Between an inlet's flange and the painted face of an outdoor box, this seal keeps water out of an 87 mm round opening and round four M5 screws on a 124 mm square. The flange stops 2.5 mm from the box on a rim that is 137 mm square inside, and on four studs, 4.9 mm across, on a 112 mm square, all centred on the opening. The gasket must stay on the flange while the inlet is lifted into place. Service is IP67 from -25 to +50 °C, and 4,000 are needed a year.

Box faces are painted and not quite flat, so I choose closed-cell EPDM sponge, which follows them at low force and doesn't soak up water. At 4 mm thick it is squeezed by 37 % when the flange stops at 2.5 mm.

The outline is 136.4 mm square, which leaves 0.3 mm to the rim on each side. All eight small holes are 4.2 mm: undersize on the 4.9 mm studs, so the sheet hangs on them, and undersize on the M5 threads, so it closes round the screws. The middle is cut to the box's 87 mm.

One stroke of a steel-rule die cuts everything. The narrowest webs, at the screw holes, are just over 4 mm, so they don't tear when the waste is pushed out.

The part in build123d (millimetres):

```python
"""Panel gasket."""

from build123d import *

PLAY = 0.3
FLANGE_W = 140
FLANGE_CORNER = 7
HOLE_PITCH = 124
CUTOUT_D = 87
STOP_W = 1.5
STOP_PITCH = 112
PANEL_GASKET_T, GASKET_HOLE_D = 4, 4.2  # the holes grip the studs and close on the screws' threads
PANEL_GASKET_W, PANEL_GASKET_CORNER = FLANGE_W - 2 * (STOP_W + PLAY), FLANGE_CORNER - STOP_W - PLAY
HOLE_PLACES = GridLocations(HOLE_PITCH, HOLE_PITCH, 2, 2).locations
STOP_PLACES = GridLocations(STOP_PITCH, STOP_PITCH, 2, 2).locations

with BuildPart() as gasket:
    with BuildSketch():
        RectangleRounded(PANEL_GASKET_W, PANEL_GASKET_W, PANEL_GASKET_CORNER)
        Circle(CUTOUT_D / 2, mode=Mode.SUBTRACT)
        with Locations(*HOLE_PLACES, *STOP_PLACES):
            Circle(GASKET_HOLE_D / 2, mode=Mode.SUBTRACT)
    extrude(amount=PANEL_GASKET_T)

result = gasket.part
```
